- Two of these hold a robot gripper's plate against the plate on the robot, and also set its angle to within half a degree. 3,000 a year.
- Datum: the gripper's axis and the seam between the two plates, each 63 across and 8 thick.
- Both plates have an 18 mm wide notch. In it the lip's face stands 23.5 from the axis up to 4 mm from the seam, then slopes inward at 45° to 19.5 at the plate's far face.
- A low-head M5 x 20 bolt (head 8.5 x 3.5) lies on the seam, pointing at the axis, and is tightened to 3 N·m, about 3,000 N. Its thread starts 15 from the axis.
- A spring, 6.6 outside, sits on the bolt from 15.5 outward and pushes the clamp off.
- Nothing may stand outside the 63 mm circle or beyond the plates' far faces.

A block with a flared groove does both jobs. The groove is 7 mm wide at its floor and opens at 45° to 13.6 mm, so it bears on both slopes and draws the plates together. Its floor stays 0.5 mm clear of the lips, so the bolt's pull goes into the slopes alone.

For the angle, the block is 17.9 mm wide in the 18 mm notches, with room for plating. Chamfers of 0.5 mm lead it in. At 15.6 mm tall it stays inside the 16 mm of the two plates.

The bolt's head is sunk flush, which leaves 2.8 mm under it. It presses there with 3,000 N on 33 mm², about 90 MPa, at every swap. I choose C45 for that and for the sliding on the slopes, with nickel against rust. Flat bar milled in two set-ups gives the whole shape.

The part in build123d (millimetres):

```python
"""Clamp. The outer face lies on y = 0 and the flared groove opens to +y."""

from typing import NamedTuple
from build123d import *

SEAM, LEAD_IN = 0.4, 0.3  # chamfers round the outer face, and at the mouth of the bolt head's seat
NOTCH_W, NOSE_Y, NOSE_H = 18, 23.5, 4  # the lips behind the clamps
CLAMP_PLAY = 0.1
CLAMP_EDGE = 0.5
CLAMP_W, CLAMP_H, CLAMP_T, CLAMP_WEB, CLAMP_Y = NOTCH_W - CLAMP_PLAY, 15.6, 9.6, 6.3, 30.3
CLAMP_FLOOR_H = 2 * (NOSE_H - (CLAMP_Y - CLAMP_WEB - NOSE_Y))
LOW_HEAD_H = 3.5
M5_HEAD_SEAT = 9
M5_CLEAR = 5.5
BACK = (0, 1, 0)
ON_BASE = (Align.CENTER, Align.CENTER, Align.MIN)
PITCH = {2: 0.4, 2.5: 0.45, 3: 0.5, 4: 0.7, 5: 0.8, 8: 1}  # M8 x 1 is a fine thread


class Drilled(NamedTuple):
    """A hole: its mouth, direction, diameter and full depth. A tapped or reamed one has that size to the depth `sized`."""
    at: tuple
    along: tuple
    d: float
    depth: float
    kind: str = "plain"  # plain, flat, tapped or reamed
    sized: float = 0

    @property
    def core(self):
        return round(self.d - {"tapped": PITCH.get(self.d), "reamed": 0.2}.get(self.kind, 0), 2)


CLAMP_HOLE = [Drilled((0, 0, 0), BACK, M5_CLEAR, CLAMP_WEB + 0.5)]
CLAMP_SEAT = [Drilled((0, 0, 0), BACK, M5_HEAD_SEAT, LOW_HEAD_H, "flat")]


def drill(holes, mouth=0.0):
    """Takes holes out of the piece being built; mouth is the chamfer at their entry."""
    for hole in holes:
        with Locations(Plane(hole.at, z_dir=hole.along)):
            Cylinder(hole.core / 2, hole.depth, align=ON_BASE, mode=Mode.SUBTRACT)
            if hole.sized:
                Cylinder(hole.d / 2, hole.sized, align=ON_BASE, mode=Mode.SUBTRACT)
            if hole.kind == "plain":  # a mouth on a curved wall is cleared
                Cylinder(hole.d / 2, 0.6, mode=Mode.SUBTRACT)
            if mouth:
                Cone(hole.d / 2 + mouth, hole.d / 2, mouth, align=ON_BASE, mode=Mode.SUBTRACT)


def clamp_outline():
    with BuildSketch(Plane.XZ) as outline:
        Rectangle(CLAMP_W, CLAMP_H)
        chamfer(outline.vertices(), CLAMP_EDGE)
    return outline.sketch


floor, mouth = CLAMP_FLOOR_H / 2, CLAMP_FLOOR_H / 2 + CLAMP_T - CLAMP_WEB
with BuildPart() as clamp:
    extrude(clamp_outline(), amount=CLAMP_T, dir=BACK)
    chamfer(clamp.faces().sort_by(Axis.Y)[0].edges(), SEAM)
    with BuildSketch(Plane.YZ):
        Polygon((CLAMP_WEB, -floor), (CLAMP_T, -mouth), (CLAMP_T, mouth), (CLAMP_WEB, floor), align=None)
    extrude(amount=CLAMP_W, both=True, mode=Mode.SUBTRACT)
    drill(CLAMP_HOLE)
    drill(CLAMP_SEAT, LEAD_IN)

result = clamp.part
```
